The upper half of a drone's folding arm carries a motor. Datum: hinge axis, on the seam with the lower half; x runs outward, z up.

- Hinge: a 10 mm spring pushes up at z 12 with 97 N, 120 N while folding. A 7 mm bush for the pin enters from above, its flange at z 14. The hinge cover leaves 26.2 mm across and z 14.4.
- Lower half: a lip, 0.5 mm thick, stands 0.7 mm above the seam. Screws of 2.2 mm come up at x 23, 76 and 129, through sockets 4.7 mm wide and 1 mm deep.
- Motor: x 155, z 10; 13 mm spigot, four M3 on a 25 mm circle in flanged sleeves, 4.5 mm across and 2 mm long. Its lead enters the arm.
- Lamp window at the tip: 20 x 7 mm, centred on the seam.
- Lamp lead: 3.4 mm, from above at x 33, in a rubber grommet for a 5 mm hole.
- Both motors lift at most 16 N together.
- Outdoors; 24,000 a year.

Lift bends the arm's root by 16 N x 142 mm = 2.3 N m. With the lower half screwed on, the closed box sees about 4 MPa, so 1.1 mm walls of PA6-GF30 suffice. An open half shell moulds in a simple two-plate tool.

The beam tapers from 20 mm wide and 14 mm high at the hinge to 16.6 and 9.3 mm, then flares into a 38.5 mm ring. Under the motor the floor is 2 mm thick, to match the sleeves, and has recesses for their flanges.

Three posts reach 1 mm past the seam into the lower half's sockets. They carry the shear between the halves, which the screws alone would take poorly. A rebate inside the rim receives the lip.

A round housing guides the spring, under a 2 mm roof that holds the bush. Openings at the seam pass the leads round the hinge and take the lamp's window. A low band crosses the beam at x 38.

The model, in CadQuery:

```python
"""Rear arm top."""

import math
import cadquery as cq

ARM_Z = 123  # the seam of the arm shells, midway between the two rotors
ARM_LENGTH = 155
DRAFT = 1
RIB_DRAFT = 0.6
CAST_DRAFT = 3
SMALL_PILOT = 1.8
SMALL_BOSS = 4.6
CHASSIS_TOP = 112.7
LEAD_D = 3.4
BARREL_D = 25.4
CAM_D = 11
CAM_HOUSING = 13.8
CAM_HEIGHT = 5.1
SLIDER_HEIGHT = 3.5
CAM_PRELOAD = 5  # degrees that each notch lies beyond its stop, so that the spring takes up the play
HINGE_SPRING = {"wire": 1.6, "outer": 10, "active_coils": 3.5, "free_length": 16.3, "fitted_length": 13.2}
ARM_WALL, ARM_CHAMFER = 1.1, 3
ARM_LAP, LAP_PLAY = (0.5, 0.7), 0.12  # thickness and height of the lip that covers the seam
ARM_SCREWS, LAST_SCREW = (23, 3), 26  # from below: the first one's place, and their count; the last lies so far inboard of the rotor
ARM_NEST = 1  # each upper post nests in the top of its screw's well, and so takes the shear between the shells
MOTOR_SLEEVE, SLEEVE_PRESS = (4.5, 3.2, 6.5, 0.5), 0.06  # each motor screw tightens on a metal sleeve: outside, bore, flange and its thickness
ARM_ROOT, ARM_TIP = (10, 14), (8.2, 9)  # half width, top
RING_D, RING_HALF, RING_FLOOR = 38.5, 10, 2
LEAD_ENTRY, ARM_BAND = 33, (38, 4, 0.8)  # where the rear lamp's lead enters the arm; the place, width and height of the band behind it
ARM_BLEND = [(27, 0), (20, 1.1), (13.5, 4.4)]  # the beam flares into the motor ring: distance from the rotor, and extra half width
LAMP_WINDOW = (20, 7)
MOTOR_HOLES = 25
MOTOR_PILOT = 13
GROMMETS = {"lamp": (5, LEAD_D - 0.2)}  # hole and bore


def both(half):
    """The points of the left side, followed by those of the right."""
    return [*half, *((-x, y) for x, y in reversed(half))]


def shrunk(points, by):
    """An outline with every side moved inward."""
    corners = [cq.Vector(x, y, 0) for x, y in points]
    turn = math.copysign(1, sum(a.cross(b).z for a, b in zip(corners, corners[1:] + corners[:1])))
    moved = []
    for before, corner, after in zip(corners[-1:] + corners[:-1], corners, corners[1:] + corners[:1]):
        m, n = (cq.Vector(0, 0, turn).cross(side).normalized() for side in (corner - before, after - corner))
        moved.append(corner + (m + n) * (by / (1 + m.dot(n))))
    return [(p.x, p.y) for p in moved]


def boss(places, d, start, end, draft):
    """Round posts, d across at their end; they thicken toward their start."""
    root = d / 2 + lean(abs(end - start), draft)
    low, high = (root, d / 2) if end > start else (d / 2, root)
    post = cq.Solid.makeCone(low, high, abs(end - start))
    return (
        cq.Workplane("XY", origin=(0, 0, min(start, end)))
        .pushPoints(places)
        .eachpoint(lambda loc: post.moved(loc), True)
    )


def pilot(places, d, mouth, end):
    """Cored holes for tapping screws or inserts, d across where these grip."""
    return boss(places, d - 2 * lean(abs(end - mouth) - 3, RIB_DRAFT), mouth, end, RIB_DRAFT)


def sector(inner, outer, start, height):
    """Part of a ring round the tail, from the start angle to its mirror image."""
    c, s = math.cos(math.radians(start)), math.sin(math.radians(start))
    return (
        cq.Workplane("XY")
        .moveTo(inner * c, inner * s)
        .threePointArc((-inner, 0), (inner * c, -inner * s))
        .lineTo(outer * c, -outer * s)
        .threePointArc((-outer, 0), (outer * c, outer * s))
        .close()
        .extrude(height)
    )


def lean(height, draft=DRAFT):
    return height * math.tan(math.radians(draft))


CENTRE = [(0, 0)]


def arm_size(x):
    """Half width and top of the tapering beam."""
    share = (x - BARREL_D / 2) / (ARM_LENGTH - RING_D / 2 - BARREL_D / 2)
    return [root + (tip - root) * share for root, tip in zip(ARM_ROOT, ARM_TIP)]


def arm_section(x, inset, wider=0):
    """The upper half of the arm's chamfered section."""
    half, high = arm_size(x)
    half = half + wider
    points = both([(half + lean(3, 2), -3), (half - lean(high - ARM_CHAMFER, 2), high - ARM_CHAMFER), (half - ARM_CHAMFER, high)])
    return cq.Wire.makePolygon([cq.Vector(x, y, z) for y, z in shrunk(points, inset)], close=True)


def arm_form(inset=0):
    """Hinge barrel, tapering beam and motor ring. It runs a little past the seam."""
    barrel = ARM_ROOT[1]
    floor = RING_FLOOR if inset else 0
    beam = cq.Solid.makeLoft([arm_section(x, inset) for x in (BARREL_D / 2, ARM_LENGTH - ARM_BLEND[0][0])], True)
    flare = cq.Solid.makeLoft([arm_section(ARM_LENGTH - back, inset, wider) for back, wider in ARM_BLEND])
    tail = cq.Solid.extrudeLinear(arm_section(BARREL_D / 2, inset), [], cq.Vector(-BARREL_D / 2, 0, 0))
    ring = boss([(ARM_LENGTH, 0)], RING_D - 2 * inset - 2 * lean(RING_HALF), -1, RING_HALF - floor, DRAFT)
    if not inset:
        ring = ring.faces(">Z").edges().chamfer(0.6)
    return (
        cq.Workplane(obj=beam)
        .union(cq.Workplane(obj=flare))
        .union(cq.Workplane(obj=tail))
        .union(boss(CENTRE, BARREL_D - 2 * inset - 2 * lean(barrel), -1, barrel - inset, DRAFT))
        .union(ring)
    )


def arm_screws():
    (first, count), last = ARM_SCREWS, ARM_LENGTH - LAST_SCREW
    return [(first + k * (last - first) / (count - 1), 0) for k in range(count)]


def arm_lap():
    """The rebate in the inner part of the wall above the seam, for the lower shell's tongue."""
    thickness, height = ARM_LAP
    outer, inner = (
        arm_form(inset).section().faces().extrude(height + LAP_PLAY, combine=False)
        for inset in (ARM_WALL - thickness - LAP_PLAY, ARM_WALL + 2 * LAP_PLAY - 0.02)
    )
    return outer.cut(inner).cut(arm_notches())


def arm_notches():
    """Openings at the seam: the harness's slot round the tail, and the lamp's window."""
    height = LAMP_WINDOW[1] / 2
    x0, x1, width = ARM_LENGTH + 12, ARM_LENGTH + RING_D, LAMP_WINDOW[0] + 0.2
    narrower = 2 * lean(height, CAST_DRAFT)
    window = (
        cq.Workplane("XY", origin=((x0 + x1) / 2, 0, 0))
        .rect(x1 - x0, width)
        .workplane(offset=height)
        .rect(x1 - x0 - narrower, width - narrower)
        .loft(ruled=True)
    )
    return sector(CAM_HOUSING / 2 + 1, BARREL_D / 2 + 1, 112, 3).union(window)


def arm_openings():
    """Holes that are formed from outside the shell."""
    ring = (
        cq.Workplane("XY", origin=(ARM_LENGTH, 0, RING_HALF - RING_FLOOR))
        .circle((MOTOR_PILOT + 0.1) / 2)
        .extrude(RING_FLOOR)
        .polarArray(MOTOR_HOLES / 2, 45, 360, 4)
        .circle((MOTOR_SLEEVE[0] - SLEEVE_PRESS) / 2)
        .extrude(RING_FLOOR)
        .moveTo(-MOTOR_HOLES / 2, 0)
        .circle(5 / 2)
        .extrude(RING_FLOOR)
        .moveTo(-MOTOR_HOLES / 4, 0)
        .rect(MOTOR_HOLES / 2, 3)  # the lead's plug passes the pilot hole, and the lead is laid across
        .extrude(RING_FLOOR)
    )
    top = cq.Workplane("XY", origin=(0, 0, ARM_ROOT[1]))
    bush = top.circle((BUSH[0] - 0.08) / 2).extrude(SPRING_SEAT_Z - ARM_ROOT[1])
    lead = cq.Workplane("XY", origin=(LEAD_ENTRY, 0, ARM_ROOT[1])).circle(GROMMETS["lamp"][0] / 2).extrude(-2.6)
    return ring.union(bush).union(lead)


def sleeve_seats():
    floor = RING_HALF - RING_FLOOR
    places = [
        (ARM_LENGTH + MOTOR_HOLES / 2 * math.cos(math.radians(a)), MOTOR_HOLES / 2 * math.sin(math.radians(a)))
        for a in (45, 135, 225, 315)
    ]
    return boss(places, MOTOR_SLEEVE[2] + 0.3, floor, floor + MOTOR_SLEEVE[3], CAST_DRAFT)


def arm_shell():
    """A plain half shell, with the housing of the hinge's cams and seats for the flanges of the motor's sleeves."""
    x, width, height = ARM_BAND
    band = cq.Solid.makeLoft(
        [arm_section(x + share * width / 2, inset) for share, inset in ((-1, 0.1), (-0.5, -height), (0.5, -height), (1, 0.1))],
        True,
    )
    return (
        arm_form()
        .union(cq.Workplane(obj=band))
        .cut(arm_form(ARM_WALL))
        .intersect(cq.Workplane("XY").box(500, 500, 50, centered=(True, True, False)))
        .cut(arm_notches())
        .union(boss(CENTRE, CAM_HOUSING, ARM_ROOT[1] - ARM_WALL, 0, RIB_DRAFT))
        .cut(sleeve_seats())
    )


BUSH = (7, 10, 0.7, 2)  # outside, flange, its thickness, length
CAM_RIDE = CAM_D / 2 * math.sin(math.radians(CAM_PRELOAD))  # at a stop, the sliding cam still stands this far up its ramp
CAM_FACE_Z = CHASSIS_TOP + CAM_HEIGHT + CAM_RIDE
SPRING_SEAT_Z = CAM_FACE_Z + SLIDER_HEIGHT + HINGE_SPRING["fitted_length"] - ARM_Z

arm = arm_shell().cut(boss(CENTRE, CAM_D, 0, SPRING_SEAT_Z, RIB_DRAFT)).cut(arm_lap())

# A post for each screw, from the shell's skin to its tip; the posts end just past the seam.
for x, y in arm_screws():
    top = arm_size(x)[1]
    arm = arm.union(boss([(x, y)], SMALL_BOSS, top - ARM_WALL / 2, -ARM_NEST, RIB_DRAFT))
    arm = arm.cut(pilot([(x, y)], SMALL_PILOT, -ARM_NEST, top - 2 * ARM_WALL))

result = arm.cut(arm_openings())
```
